One pin design is wanted for two jobs on an outdoor cabinet's door, three pins to a cabinet and 6,000 a year.

- Door catch, two places: the pin stands out from a 2 mm steel bracket with a 6.1 mm hole. A stainless 304 hook 3 mm thick with a 6.4 mm slot swings round it, between 5 and 8 mm from the bracket's outer face. It slides under load each time the lock turns.
- The gasket pulls on each catch with at most 160 N.
- Door stay, one place: the pin is fixed in a 3 mm steel bar with a 6.1 mm hole. It hangs down through a 6.4 mm slot in a 1.5 mm rail, 1.5 mm under the bar, and must not slip out of the slot.
- At full opening the slot's end pushes on it with up to 180 N.
- Rain and condensation reach it, and paint would wear off.

Both jobs want a 6 mm shank, and one wants a head, so a plain headed pin serves all three places. I make it 12 mm long, with a head 10 across and 2 high. Cold heading forms that from wire without chips, and 6,000 a year repay the simple die. Stainless 304 needs no coating against rust on the sliding surface. But the hook is 304 too, and the two gall if they slide dry under load, so the pin must be greased when the door is fitted and whenever the cabinet is serviced.

In the catch bracket the head bears on the inner face and is welded there. The shank passes the bracket and the hook and ends 2 mm beyond; the last millimetre is tapered to lead the pin into the 6.1 holes of bracket and bar.

In the stay the pin sits the other way up: its tip is welded into the bar, and the head hangs 6 mm below the rail, too wide for the 6.4 slot.

Bending is worst at the catch, from the weld to the hook's far side: 160 N x 10 mm / 21 mm³ = 76 MPa, well inside what 304 bears.

The part in FreeCAD (millimetres):

```python
"""Keeper pin. Welded to a keeper under its head, and into the door stay by its tip."""

import FreeCAD as App
import Part
from FreeCAD import Vector

KEEPER_PIN_D, KEEPER_PIN_L, KEEPER_HEAD = 6, 12, (10, 2)


def keeper_pin_section():
    shank, (head, high) = KEEPER_PIN_D / 2, KEEPER_HEAD
    return [(0, high), (head / 2, high), (head / 2, 0), (shank, 0), (shank, 1 - KEEPER_PIN_L), (shank - 0.5, -KEEPER_PIN_L), (0, -KEEPER_PIN_L)]


points = [Vector(x, 0, z) for x, z in keeper_pin_section()]
section = Part.Face(Part.makePolygon(points + points[:1]))
pin = section.revolve(Vector(0, 0, 0), Vector(0, 0, 1), 360)

result = pin
Part.show(result)
```
